- Job: stiffen the roof of a robot's plastic shell where a 388 mm tall equipment tower stands on it.
- Datum: robot's centreline, y rearward from midway between the wheels (mm).
- Roof: PA6, 5 thick, which swells with moisture. Its underside is flat over x ±188, y 71 to 305.
- Tower fixings: Ø9 sleeves at (±75, 117) and (±75, 149); they need 1 of play all round.
- Tower cables come down a Ø34 hole at (0, 128).
- Four device nuts, 31 across corners, tighten against the roof at (0, 205), (±50, 205) and (−100, 205).
- A Ø5 antenna lead runs outward along y 128 to x 250.
- It enters through a rear opening 372.8 wide and 332.8 high.
- Load: 150 N at the tower's top, 58 N m at the roof.
- 150 a year.

A 5 mm roof alone would flex under 58 N m. I bond an 8 mm plate beneath it: 13 mm acting together is (13/5)³, nearly 18 times as stiff as the bare wall. It is PA6 like the roof, so both swell alike and the bond isn't sheared.

The plate is 368 mm wide, which carries the load out close to the side walls and still passes the 372.8 mm opening. It runs from y 72 to 232, with a tongue 240 mm wide on to y 290.

Four Ø11 holes give the sleeves their 1 mm of play. The nuts must bear on the roof itself, so each gets a Ø38 hole, with over 3 mm round its corners; the 50 mm spacing leaves 12 mm ribs between. The cable hole is also Ø38. A 12 mm slot from the edge takes the antenna lead. All of it is a flat outline, routed from sheet without a mould.

CAD program (FreeCAD, mm):

```python
"""Roof plate."""

import FreeCAD as App
import Part
from FreeCAD import Vector

MAIN_SWITCH_AT, RESET_AT, RELEASE_AT, CHARGE_AT = (0, 205), (-50, 205), (50, 205), (-100, 205)
ANTENNA_AT = (250, 128)
TOWER_Y = 135  # the tower's middle
TOWER_SCREWS, TOWER_WAY, TOWER_CABLE_D = [(x, y) for x in (-75, 75) for y in (-18, 14)], (0, -7), 34
ROOF_PLATE, ROOF_PLATE_T = [(184, 72), (184, 232), (120, 232), (120, 290)], 8  # it carries the tower out to the shell's walls
TOWER_HOLE = 11
NUT_ROOM_D = 38


def round_corners(shape, radius):
    """Fillet all the upright edges of a plate."""
    return shape.makeFillet(radius, [e for e in shape.Edges if e.BoundBox.ZLength > 1])


def outline(corners, radius, depth):
    """A polygon with rounded corners, extruded up from z = 0."""
    points = [Vector(x, y, 0) for x, y in corners]
    face = Part.Face(Part.makePolygon(points + points[:1]))
    return round_corners(face.extrude(Vector(0, 0, depth)), radius)


def rounded(size, at, depth):
    """A rectangle (width, height, corner radius), extruded up from z = 0."""
    width, height, radius = size
    box = Part.makeBox(width, height, depth, Vector(at[0] - width / 2, at[1] - height / 2, 0))
    return round_corners(box, radius)


def holes(points, d, depth):
    return [Part.makeCylinder(d / 2, depth, Vector(x, y, 0)) for x, y in points]


REAR_DEVICES = [MAIN_SWITCH_AT, RESET_AT, RELEASE_AT, CHARGE_AT]
ROOF_SCREWS, ROOF_WAY = [(x, TOWER_Y + y) for x, y in TOWER_SCREWS], (TOWER_WAY[0], TOWER_Y + TOWER_WAY[1])


def make_roof_plate():
    plate = outline(ROOF_PLATE + [(-x, y) for x, y in ROOF_PLATE[::-1]], 6, ROOF_PLATE_T)
    cuts = holes(ROOF_SCREWS, TOWER_HOLE, ROOF_PLATE_T)
    cuts += holes([ROOF_WAY], TOWER_CABLE_D + 4, ROOF_PLATE_T)
    cuts += holes(REAR_DEVICES, NUT_ROOM_D, ROOF_PLATE_T)
    cuts.append(rounded((164, 12, 5), (ROOF_PLATE[0][0], ANTENNA_AT[1]), ROOF_PLATE_T))  # for the antenna's lead
    return plate.cut(cuts).removeSplitter()


result = make_roof_plate()
Part.show(result)
```
